- Upper half of the sealed, air-filled float that carries a compass card in liquid.
- Datum: underside of the card, on its axis; depths run down.
- The card's flat hub, radius 8, rests on top. An 8 mm screw passes through the middle.
- Inside, a central brass hub with a flat top of radius 8 supports the crown at depth 0.3. The two are soldered together, airtight, around the screw's hole.
- The float's lower pan has an upright rim of 39.05 mm inside radius, whose top edge is at depth 13.5. The joint must be airtight.
- Outside pressure: up to 0.2 bar.
- Weight is critical: the whole card has only about 5 g more weight than lift.
- Immersed in petroleum distillate for decades, beside magnets.
- 300 a year.

Thin metal saves weight, but a flat top would not stand the pressure. Taken as a strip 30.7 mm wide, clamped at both edges, 0.3 mm sheet sees 0.02 × 30.7² / (2 × 0.3²) = 105 MPa, about where soft brass yields. The top is therefore a shallow cone that falls 3.7 mm from hub to rim and carries much of the load in its own plane. I estimate 50 MPa, to be tested.

The middle stays flat to just past radius 8, so that card and hub both seat squarely. The side wall, 39 mm in outside radius, runs down to depth 16.5. It enters the pan's rim by 3 mm, a lap that solder fills and seals.

Brass C260 spins well at this gauge, solders easily and is non-magnetic. The shell weighs about 20 g. Its central hole is 8.1 mm, for the screw.

The part in FreeCAD (millimetres):

```python
"""Float shell."""

import FreeCAD as App
import Part
from FreeCAD import Vector

GAP = 0.05
HUB_R = 8
FLOAT_R = 39
FLOAT_H = 21
FLOAT_T = 0.3
FLOAT_CROWN = 4
FLOAT_DISH = 2.5
FLOAT_SEAM = FLOAT_DISH + 2 - FLOAT_H
FLOAT_LINE = [(0, -FLOAT_T), (HUB_R + 0.5, -FLOAT_T), (FLOAT_R - FLOAT_T, -FLOAT_CROWN), (FLOAT_R - FLOAT_T, FLOAT_SEAM)]
CAP_M = 8


def edges_at(shape, z):
    return [e for e in shape.Edges if all(abs(v.Z - z) < 1e-5 for v in e.Vertexes)]


# The space inside the float, with its bends rounded
points = [Vector(x, 0, z) for x, z in FLOAT_LINE + [(0, FLOAT_SEAM)]]
profile = Part.Face(Part.makePolygon(points + [points[0]]))
inside = profile.revolve(Vector(0, 0, 0), Vector(0, 0, 1), 360)
inside = inside.makeFillet(2.5, edges_at(inside, -FLOAT_CROWN))
inside = inside.makeFillet(2, edges_at(inside, -FLOAT_T))

# The sheet around it, open at the seam, with the hole for the screw
seam = min(inside.Faces, key=lambda f: f.CenterOfMass.z)
shell = inside.makeThickness([seam], FLOAT_T, 0.0001, True)
shell = shell.cut(Part.makeCylinder(CAP_M / 2 + GAP, 2, Vector(0, 0, -1)))

result = shell
Part.show(result)
```
